Round the foot of a lamp tower, on top of a robot's base, we need a fixed ring between the tower and the removable deck. It must keep spilled liquid off the lamp electronics below. Heights count from the frame's top plate, diameters about the tower's axis.

- The ring goes on over a 246 mm flange before the tower is fitted.
- The tower's skin, 279 mm inside and 282 outside, ends 66.5 mm up. The lamp plate above starts at 100.
- The deck is 4 mm thick, with its top at 65 mm and an opening of 340 mm. Foam tape, 10 mm wide, lies between 344 and 364 mm under its edge and should be squeezed to 2 mm. Ring and deck should look flush.
- Eight pillars, 20 mm thick, carry the ring 61 mm up, on a circle of about 290 mm; the widest gap between centres is 120 mm.
- Electronics reach up to 48 mm.

A hand may lean on it with 200 N. UV-C falls on it nightly. 300 a year.

Liquid must find no way in at either edge. Inside, an upstand rises 12 mm above the ring's top and stands 10.5 mm up behind the tower's skin. Its opening is 252 mm, so the ring passes the flange with 3 mm to spare all round. Outside, the ring steps down 6 mm to a ledge of 368 mm diameter; that leaves the 2 mm for the foam and brings ring and deck flush at 65 mm.

ABS sheet of 4 mm, vacuum formed, gives upstand, flat and ledge in one piece on a cheap tool. The upstand has 3 degrees of draft; trimming opens its top, and a router cuts the ledge round. Paint keeps off the UV-C.

The upstand also stiffens the ring. Between pillars, 200 N x 120 mm / 4 on about 460 mm³ is 13 MPa at full thickness. Forming thins the sheet, so this is to be tested.

The model, in CadQuery:

```python
"""Deck ring. Stays under the tower, flush with the deck, which is sealed onto its ledge. Its upstand keeps spills off the lamp gear.

Heights here count from the floor; the top of the frame's top plate lies at z = 350."""

import math
import cadquery as cq

DECK_Z = (351, 415)
DECK_T = 4
DECK_DRAFT = 3
DECK_HOLE = 252
UPSTAND_H = 12
UPSTAND_R = 3
RING_R = 164
RING_STEP = 6
RING_LEDGE = 184


def ring_line():
    """The deck ring's underside, as radius and height: upstand, flat, step and ledge."""
    flat, lean = DECK_Z[1] - DECK_T, math.tan(math.radians(DECK_DRAFT))
    knee, rise = RING_R - DECK_T * math.tan(math.radians(22.5)), UPSTAND_H + DECK_T
    return [(DECK_HOLE / 2, flat + rise), (DECK_HOLE / 2 + rise * lean, flat), (knee, flat),
            (knee + RING_STEP, flat - RING_STEP), (RING_LEDGE, flat - RING_STEP)]


def bends(body, corners):
    """The circular edges that run through the given corners of the section."""
    return body.edges("%CIRCLE").filter(lambda e: any(abs(e.radius() - x) < 1e-3 for x, _ in corners))


under = ring_line()
draft = math.radians(DECK_DRAFT)
top = DECK_Z[1]

# the upper face, one sheet thickness above the underside
upper = [
    (under[0][0] + DECK_T * math.cos(draft), under[0][1] + DECK_T * math.sin(draft)),
    (under[1][0] + DECK_T * math.tan(math.radians(90 - DECK_DRAFT) / 2), top),
    (RING_R, top),
    (RING_R + RING_STEP, top - RING_STEP),
    (RING_LEDGE, top - RING_STEP),
]

collar = (
    cq.Workplane("XZ")
    .polyline(under + upper[::-1])
    .close()
    .revolve(360, (0, 0, 0), (0, 1, 0))
)

# inside and outside of the three bends
collar = bends(collar, [upper[1], under[2], upper[3]]).fillet(UPSTAND_R)
collar = bends(collar, [under[1], upper[2], under[3]]).fillet(UPSTAND_R + DECK_T)

result = collar
```
